For the driven wheels of a patrol robot we need 200 shafts a year that carry up to 30 N m from a gearbox to the wheel's hub, and a 500 N jolt at the wheel's middle. All distances run outward from the side plate's face: the gearbox shaft, 14 mm with a 5 mm key from 0 to 17, ends at 22; two 6004 bearings of 20 mm bore sit at 28 to 40 and 44 to 56; the hub, 20 mm bore with a 6 x 6 x 18 key, fills 60 to 84 and is drawn inward by a cap and a central M6 screw; the wheel's middle lies at 78.

Torque and keys decide the material. I turn the axle from C45 bar and zinc plate it.

The inner end is a 26 mm socket, bored 14 mm and 25 deep, that slides over the gearbox shaft. Its end at 28 mm is the first bearing's shoulder. The keyway in this blind bore has to be slotted, and the tool needs somewhere to run out, so a 6 mm cross hole is drilled at its end first.

The bearing seats are 20.01 mm for a light press. Beyond them the shaft drops to 19.98, so the hub slides on. The shaft stops at 83 mm, 1 mm inside the hub, so the cap clamps the hub and not the shaft.

The weakest section is the hub's keyway, 3.5 mm deep. Taken as a 16.5 mm round, it sees 34 MPa at 30 N m, and the jolt adds 500 x 16 / 441 mm³ = 18 MPa of bending.

The model, in build123d:

```python
"""Axle."""

from build123d import *

UP = (0, 0, 1)
DOWN = (0, 0, -1)
FORE = (-1, 0, 0)
AFT = (1, 0, 0)
RIGHT = (0, 1, 0)
SLIP = 0.02  # taken off a shaft that slides into a reamed or bored seat
RIM_WEB = 6
SERVO_SHAFT = 14
SERVO_KEY = 5
AXLE_D, WHEEL_BEARING, WHEEL_SPACER = 20, (20, 42, 12), 4  # 6004
BEARING_SEAT = 28
CLIP_SEAT = BEARING_SEAT + 2 * WHEEL_BEARING[2] + WHEEL_SPACER
HUB_FACE = 78
HUB_KEY = (6, 18)
HUB_START, HUB_END = CLIP_SEAT + WHEEL_SPACER, HUB_FACE + RIM_WEB
SOCKET_D = 26
SOCKET_DEPTH = 25
SOCKET_KEYWAY, SOCKET_RELIEF = 20, 6  # the slotting tool runs out into a cross hole


def at(point, way=UP, across=None):
    """A place whose z axis points along way."""
    across = across or (AFT if abs(Vector(way).normalized().X) < 0.9 else RIGHT)
    way = Vector(way).normalized()
    return Location(Plane(point, x_dir=Vector(across) - way * way.dot(Vector(across)), z_dir=way))


def section(*corners, rounds=()):
    """Half the section of a round piece, as (radius, height); rounds: (radius, height, fillet)."""
    with BuildSketch(Plane.XZ) as sketch:
        with BuildLine():
            Polyline(*corners, close=True)
        make_face()
        for r, z, size in rounds:
            fillet(sketch.vertices().sort_by_distance((r, z, 0))[0], size)
    return sketch.sketch


def bore(places, diameter, depth, sink=0, point=False):
    """The room that holes take: they run down from their places, with a 90 degree countersink of that diameter or a drill's point."""
    r = diameter / 2
    mouth = [(sink / 2, 0), (r, r - sink / 2)] if sink else [(r, 0)]
    hole = Solid.revolve(section((0, 0), *mouth, (r, -depth), (0, -depth - 0.36 * r * point)).face(), 360, Axis.Z)
    return [hole.moved(p if isinstance(p, Location) else Pos(*p)) for p in places]


def on(z, points, way=UP):
    return [at((x, y, z), way) for x, y in points]


CUT = Mode.SUBTRACT


def keyway(width, length, z, floor):
    """The room of a round-ended keyway on the -x side of a shaft."""
    with BuildPart() as room:
        with BuildSketch(Plane((-floor, 0, z), x_dir=UP, z_dir=FORE)):
            SlotOverall(length, width)
        extrude(amount=2 * width)
    return room.part


def axle_section():
    r, end = AXLE_D / 2, HUB_END - 1
    return section((0, -2), (SOCKET_D / 2 - 0.5, -2), (SOCKET_D / 2, -1.5), (SOCKET_D / 2, BEARING_SEAT), (r + 0.005, BEARING_SEAT), (r + 0.005, CLIP_SEAT),
                   (r - SLIP / 2, CLIP_SEAT + 1), (r - SLIP / 2, end - 0.7), (r - 0.7, end), (0, end))


AXLE_KEY_Z = (HUB_START + HUB_END) / 2 - 1
AXLE_RELIEF = at((SOCKET_D / 2, 0, SOCKET_KEYWAY - 1), AFT)

with BuildPart() as axle:
    revolve(axle_section(), Axis.Z)
    add(bore(on(-2, [(0, 0)], DOWN), SERVO_SHAFT, SOCKET_DEPTH, sink=SERVO_SHAFT + 1), mode=CUT)
    add(bore(on(-2, [(0, 0)], DOWN), SERVO_SHAFT - 0.2, SOCKET_DEPTH + 1, point=True), mode=CUT)
    with Locations((0, 0, -2)):  # DIN 6885 keyway for the gearbox's shaft
        Box(9.3, SERVO_KEY, SOCKET_KEYWAY + 1, align=(Align.MIN, Align.CENTER, Align.MIN), mode=CUT)
    add(bore([AXLE_RELIEF], SOCKET_RELIEF, SOCKET_D / 2), mode=CUT)
    add(keyway(*HUB_KEY, AXLE_KEY_Z, AXLE_D / 2 - 3.5), mode=CUT)
    add(bore(on(HUB_END - 1, [(0, 0)]), 6, 17), mode=CUT)
    add(bore(on(HUB_END - 1, [(0, 0)]), 5, 21, point=True), mode=CUT)

result = axle.part
```
